- Hinge pin of a sprung rocker that carries one front foot of a catamaran's platform. It swings through up to 16° in waves.
- Datum: the pin's middle; both halves alike.
- Fixed blocks with pressed-in acetal bushes: bore 16.04 mm, from 87.8 to 104.8 mm.
- The rocker's 6 mm aluminium side plates: bore 16 mm, from 105 to 111 mm. Play here would hammer the holes.
- Wet and warm, the bush bores close by up to 0.04 mm.
- 2,450 N on each side in waves.
- Often under salt water, without grease.
- The pin must go in and draw out from one side, and be held endwise by 30 mm washers.
- 40 a year.

Two fits on one pin decide its shape. In the side plates it is 15.95 mm, close enough not to hammer. In the bushes it drops to 15.8 mm, which leaves 0.24 mm of play dry and 0.20 mm swollen, so it cannot seize.

These journals run from 83.8 to 105 mm on each half. Short ramps of 0.4 mm lead back to full size, so the thicker lands slide through the bushes, with 0.09 mm to spare dry and 0.05 mm swollen, when the pin is drawn.

Turned 316 stands the salt water. The load acts about 12 mm from the plate's middle, where the end thread hollows the pin: 2,450 x 12 / 362 mm³ = 81 MPa, against roughly 205. The pin is 222 mm long, flush with the plates' outer faces, and tapped M8 at both ends for the washers' screws.

The model, in FreeCAD:

```python
"""Rocker pin."""

import FreeCAD as App
import Part
from FreeCAD import Vector

ROCKER_PIN_D = 16
ROCKER_W = 210
ROCKER_T = 6
PEDESTAL_T = 20
PEDESTAL_Y = ROCKER_W / 2 - 11.2
PIN_PLAY = 0.05
BUSH_PLAY = 0.2
JOURNAL_RAMP = 0.4
PITCH = {3: 0.5, 4: 0.7, 5: 0.8, 6: 1, 8: 1.25, 10: 1.5, 12: 1.75, 16: 2}
TAP_DRILL = {3: 2.5, 4: 3.3, 5: 4.2, 6: 5, 8: 6.8, 10: 8.5, 12: 10.2, 16: 14}
BOTH = (-1, 1)


def turn(half_section):
    """Revolves corners (radius, height) about Z."""
    points = [Vector(r, 0, z) for r, z in half_section]
    face = Part.Face(Part.makePolygon(points + points[:1]))
    return face.revolve(Vector(0, 0, 0), Vector(0, 0, 1), 360)


def tapped(shape, point, way, d, depth):
    """Blind threads, drilled three pitches deeper."""
    shape = shape.cut(Part.makeCylinder(d / 2, depth, point, way))
    return shape.cut(Part.makeCylinder(TAP_DRILL[d] / 2, depth + 3 * PITCH[d], point, way))


def round_bar(half_section, length, thread):
    """A turned bar along Z about the origin, tapped at both ends."""
    bar = turn(half_section)
    for s in BOTH:
        bar = tapped(bar, Vector(0, 0, s * length / 2), Vector(0, 0, -s), thread, 2.25 * thread)
    return bar


d = ROCKER_PIN_D
length = ROCKER_W + 2 * ROCKER_T
inner = PEDESTAL_Y - PEDESTAL_T / 2
outer = ROCKER_W / 2
chamfer = 0.8

land, journal = (d - PIN_PLAY) / 2, (d - BUSH_PLAY) / 2
relief = [(land, inner - JOURNAL_RAMP), (journal, inner), (journal, outer), (land, outer + JOURNAL_RAMP)]
upper = relief + [(land, length / 2 - chamfer), (land - chamfer, length / 2), (0, length / 2)]
lower = [(r, -z) for r, z in reversed(upper)]
pin = round_bar(lower + upper, length, 8)

result = pin
Part.show(result)
```
